The front of a warehouse robot rests on one central pivot, and this part spreads that load to two castors, 200 mm to each side, whose wheels trail 25 mm rearward, so that both stay on an uneven floor. The pivot carries up to 7.8 kN in the hardest stop, on a pressed-in 25.01 mm pin that lies 62 mm above the steel floor plate. From the pivot axis, each castor's pad is 110 mm square, lies 35 to 44.5 mm up, and has a 65 mm slot open toward the pivot. Two rubber buffers, 30 mm wide at ±46 mm, have their tops 40.5 mm down and should touch at 1.5°; they stand on a raised pad that reaches ±74 mm. The swing must end on steel at 3°. An equipment tray hangs 85 mm above the pivot. 400 a year.

Two equal loads and a pin in one plane call for a symmetrical flat beam. I cut it by laser from 19.05 mm S355.

The necks beside the castor pads decide the depth. Each castor takes 3.9 kN, 55 mm from the pad's edge: 215 N m on a section 37 mm deep, or 49 MPa. The wheel's trail adds 98 N m of twist, about 30 MPa of shear. Radii of 20 mm soften the corners there, where the welds begin. The top is 75 mm above the pivot; a 3° swing lifts its outer corner about 7.6 mm, which still clears the tray.

The heel, 38.9 mm down, meets the buffers at 1.5°. Outside the raised pad, toes at 85 to 97 mm reach down and land flat on the floor plate at 3°, so no separate stop is needed.

Two 48 mm holes take out lightly stressed metal. The pin hole is reamed to 24.97 mm after the pads are welded on.

CAD program (CadQuery, mm):

```python
"""Caster beam. Flat about its pivot; its toes land on the base plate."""

import math
import cadquery as cq

FLOOR = 33
BED_PLATE = 9.53
SEAT_PAD = (148, 100)
SLOT_PLAY = 0.4
ARM_T = 19.05
PLATE_T = 9.53
PIVOT_Z = 95
SWING = 3
CASTER_NECK = 37
BEAM_EYE = 38
ARM_CORNER, ARM_THROAT = 12, 20  # radii of an arm's corners, and of those that lead to a pad
ARM_NOSE = (30, 12)
PAD_SLOT, PAD_RECESS = 65, 3  # the recess in a castor pad's slot takes the lower welds
BEAM_TOE = (85, 97)
FRONT_CASTER_X = 200
CASTER_H = 130
CASTER_PLATE = 110
PIN_HOLE = 24.97
BUFFER_D = 30
BUFFER_H = 12
BUFFER_REACH = 46
BUFFER_SWING = 1.5
LEAD_IN = 0.5

SIDES = (1, -1)  # left, right
HEEL = (PIVOT_Z - FLOOR - BED_PLATE - BUFFER_H - (BUFFER_REACH + BUFFER_D / 2) * math.sin(math.radians(BUFFER_SWING))) / math.cos(math.radians(BUFFER_SWING))


def toe(z, *places):
    """Corners of an arm's underside, which lies flat on steel of this height at the end of the swing."""
    return [(x, (z - PIVOT_Z + abs(x) * math.sin(math.radians(SWING))) / math.cos(math.radians(SWING))) for x in places]


def caster_end(x):
    """Corners of an arm over the castor at x, from its underside round to its back; it runs on at full depth into the pad's slot."""
    edge, under, pad = x - CASTER_PLATE / 2, CASTER_H + PAD_RECESS - PIVOT_Z, CASTER_H + PLATE_T - PIVOT_Z
    step, tip = edge + PAD_SLOT - SLOT_PLAY, x + ARM_NOSE[0]
    return [(edge - ARM_THROAT, under), (step, under), (step, pad), (tip, pad), (tip, pad + ARM_NOSE[1]), (edge, under + CASTER_NECK)]


def corners_of(body, points):
    return body.edges("|Z").filter(
        lambda e: any(math.hypot(e.Center().x - x, e.Center().y - y) < 0.01 for x, y in points)
    )


heel, end = (SEAT_PAD[0] / 2 + 2, -HEEL), caster_end(FRONT_CASTER_X)
back = [(FRONT_CASTER_X - 80, end[-1][1]), (35, BEAM_EYE)]
half = [heel, *toe(FLOOR, *BEAM_TOE), *end, *back]

beam = (
    cq.Workplane("XY")
    .workplane(offset=-ARM_T / 2)
    .polyline([*half, *((-x, y) for x, y in half[::-1])])
    .close()
    .extrude(ARM_T)
)
for points, radius in (([end[0], end[-1], *back], ARM_THROAT), ([heel], ARM_CORNER)):
    beam = corners_of(beam, [(s * x, y) for x, y in points for s in SIDES]).fillet(radius)

beam = (
    beam.faces(">Z")
    .workplane(origin=(0, 0, 0))
    .cskHole(PIN_HOLE, PIN_HOLE + 2 * LEAD_IN, 90)
    .faces(">Z")
    .workplane(origin=(0, 0, 0))
    .pushPoints([(-66, 6), (66, 6)])
    .hole(48)
)

result = beam
```
